Service staff open a gel cabinet from behind; this panel closes that opening. Mains parts lie inside. x is from the centre line seen from the front, z from the bench.
- Fits between walls at x = ±201.8, leaning 23° inward above z = 285, under a roof at z = 562.8 (561.6 left of x = -70).
- Sockets below it reach up to z = 59.5.
- It covers a frame opening from z = 78 to 547, x = ±186 where the walls are upright.
- The frame has M3 threads at (±193, 90), (±193, 270), (±134.7, 420) and (±60, 554).
- It carries an 80 x 80 exhaust fan of 60 g at (0, 450), M4 holes 71.5 apart. Air enters the cabinet through 2,400 mm².
- Fingers must not reach the blades.
- It needs its own M4 earth point at (-135, 320).
- 250 a year.

A removable cover that carries only a 60 g fan can be plain sheet: 1.2 mm DC01 steel, laser cut and powder coated, without bends.

The outline keeps 0.6 mm from walls and roof, and steps down at the top left where the roof is lower. It overlaps the frame by 13.4 mm below and 15.2 mm at the upright sides, which closes the bay and leaves room for eight 3.4 mm screw holes. Its lower edge at z = 64.6 stays 5 mm above the sockets.

The fan's grille is cut straight into the sheet: 26 slots of 34 x 3.5 mm. A finger cannot pass 3.5 mm. Together they open 26 x 116 = about 3,000 mm². The fan's hub and frame cover about 900 mm² of this, which leaves a little less than the cabinet's inlet.

Coated screw joints are no dependable earth, so a 4 mm hole takes a pressed-in stud for a separate earth lead. The stud goes in before coating; its thread and a pad 14 mm across around it on the inner face are masked, so that the earth joint is bare metal.

The model, in FreeCAD:

```python
"""Rear panel, drawn flat: x as in the brief, y is the brief's z. The outer face lies at z = 0, the inner at z = 1.2."""

import FreeCAD as App
import Part
from FreeCAD import Vector
from math import cos, radians, sin, tan

sheet = 1.2
clear3 = 3.4
clear4 = 4.5
half = 203
shoulder = 285
roof = 564
lean = 23
foot_r = 10
roof_lap_x = -70
rail = 78
exhaust_fan = (80, 15, 71.5, clear4)
exhaust_at = (0, 450)
panel_earth_at = (-135, 320)
play = 0.6


def edge_x(height):
    """Half the width at a height."""
    return half - max(height - shoulder, 0) * tan(radians(lean))


panel_screws = [(s * x, h) for s in (-1, 1) for x, h in ((half - 10, 90), (half - 10, 270), (edge_x(420) - 11, 420), (60, roof - 10))]


def rounded(corners):
    """A polygon of (x, y, corner radius)."""
    points = [Vector(x, y, 0) for x, y, radius in corners]
    starts, ends, arcs = [], [], []
    for i, (x, y, radius) in enumerate(corners):
        p = points[i]
        if not radius:
            starts.append(p)
            ends.append(p)
            arcs.append(None)
            continue
        a = (points[i - 1] - p).normalize()
        b = (points[(i + 1) % len(points)] - p).normalize()
        angle = a.getAngle(b) / 2
        start = p + a * (radius / tan(angle))
        end = p + b * (radius / tan(angle))
        middle = p + (a + b).normalize() * (radius / sin(angle) - radius)
        starts.append(start)
        ends.append(end)
        arcs.append(Part.Arc(start, middle, end).toShape())
    edges = []
    for i, arc in enumerate(arcs):
        if arc:
            edges.append(arc)
        edges.append(Part.LineSegment(ends[i], starts[(i + 1) % len(starts)]).toShape())
    return Part.Face(Part.Wire(edges))


def inside():
    """What fits between the side walls, and under the roof's lap."""
    inset = sheet + play
    side = half - inset
    low = rail - 14 + play
    knee = shoulder - inset * tan(radians(lean / 2))
    top = roof - inset
    under_lap = top - sheet
    lap_end = roof_lap_x + play + 0.5
    slope_inset = inset / cos(radians(lean))
    low_r = foot_r - play
    high_r = sheet - play
    return rounded([
        (side, low, low_r),
        (side, knee, high_r),
        (edge_x(top) - slope_inset, top, high_r),
        (lap_end, top, 0),
        (lap_end, under_lap, 0),
        (slope_inset - edge_x(under_lap), under_lap, high_r),
        (-side, knee, high_r),
        (-side, low, low_r),
    ])


def holes(d, places):
    return [Part.makeCylinder(d / 2, sheet, Vector(x, y, 0)) for x, y in places]


def slot(x, y, length, width):
    r = width / 2
    s = length / 2 - r
    wire = Part.Wire([
        Part.LineSegment(Vector(x - s, y - r, 0), Vector(x + s, y - r, 0)).toShape(),
        Part.Arc(Vector(x + s, y - r, 0), Vector(x + s + r, y, 0), Vector(x + s, y + r, 0)).toShape(),
        Part.LineSegment(Vector(x + s, y + r, 0), Vector(x - s, y + r, 0)).toShape(),
        Part.Arc(Vector(x - s, y + r, 0), Vector(x - s - r, y, 0), Vector(x - s, y - r, 0)).toShape(),
    ])
    return Part.Face(wire).extrude(Vector(0, 0, sheet))


def fan_holes(fan, at):
    return [(at[0] + x * fan[2] / 2, at[1] + y * fan[2] / 2) for x in (-1, 1) for y in (-1, 1)]


panel = inside().extrude(Vector(0, 0, sheet))

cuts = holes(clear3, panel_screws)
cuts += holes(4, [panel_earth_at])
cuts += holes(clear4, fan_holes(exhaust_fan, exhaust_at))
for column in (-0.5, 0.5):
    for row in range(-6, 7):
        cuts.append(slot(exhaust_at[0] + column * 37, exhaust_at[1] + row * 5, 34, 3.5))

result = panel.cut(Part.makeCompound(cuts))
Part.show(result)
```
